The straightening head of our coil feeder stands on four screw jacks. Each jack's foot flange needs a seat on the welded base, and that seat is your part.

Measured from the jack's axis: the flange is a disc of 100 mm, 15 mm thick, held by four M10 x 25 screws on a 76 mm circle, the first at 30° to the machine's length. Under the seat lies a 20 mm steel plate that stays undrilled. At two of the jacks this plate ends 44 mm from the axis, toward the strip's entry, with free space beyond.

Welding warps the base, yet all four flanges must stand level. A jack normally carries 3.3 kN. If someone lowers the head while it is still clamped, the drive can pull a flange upward with 13 kN. The shop is indoors and oily. We need 240 a year.

The flange needs a level face and threads above a plate that can't be drilled. A disc of S235 does both: it is laser cut over-thick and tapped right through, welded to the plate, and only then milled level with the other three. That removes the distortion from welding.

The finished thickness is 12 mm. The screws reach 25 - 15 = 10 mm into it, so they stop 2 mm short of the plate. That is why the disc is tapped while it is loose: against the plate, the lead of an ordinary M10 tap, 2 to 3 turns or 3 to 4.5 mm, would leave at most 9 mm of full thread, and the screws could jam before they clamp the flange. After milling, the tap is run in once more to clear burrs and spatter. A pull of 13 kN puts 3.25 kN on each screw, or 3,250 / (π x 10 x 10) = 10 MPa of shear in the thread.

At 108 mm the disc shows 4 mm all round the flange. Where the plate ends early, the disc overhangs it by 10 mm. All four M10 holes still lie over the plate, the nearest about 6 mm from its edge.

The part in build123d (millimetres):

```python
"""Jack pad."""

from math import cos, radians, sin
from build123d import *

JACK_CIRCLE = 76
JACK_PAD_T = 12
CUT = Mode.SUBTRACT


def span(size):
    return tuple(sorted(size)) if isinstance(size, tuple) else (-size / 2, size / 2)


def polar(r, angle, about=(0, 0)):
    return about[0] + r * cos(radians(angle)), about[1] + r * sin(radians(angle))


def circle_of(d, count, start=0, about=(0, 0)):
    return [polar(d / 2, start + 360 * k / count, about) for k in range(count)]


def across(axis, size):
    """The sketch plane at the start of a span, for Y at its end, and the span's length."""
    low, high = span(size)
    return {"X": Plane.YZ.offset(low), "Y": Plane.XZ.offset(-high), "Z": Plane.XY.offset(low)}[axis], high - low


def boss(d, size, at=((0, 0),), axis="Z", mode=Mode.ADD):
    plane, length = across(axis, size)
    with Locations(*[plane.location * Pos(u, v, length / 2) for u, v in at]):
        Cylinder(d / 2, length, mode=mode)


def drill(d, size, at=((0, 0),), axis="Z"):
    boss(d, size, at, axis, CUT)


with BuildPart() as p:
    boss(108, (0, JACK_PAD_T))
    drill(10, (0, JACK_PAD_T), circle_of(JACK_CIRCLE, 4, 30))

result = p.part
```
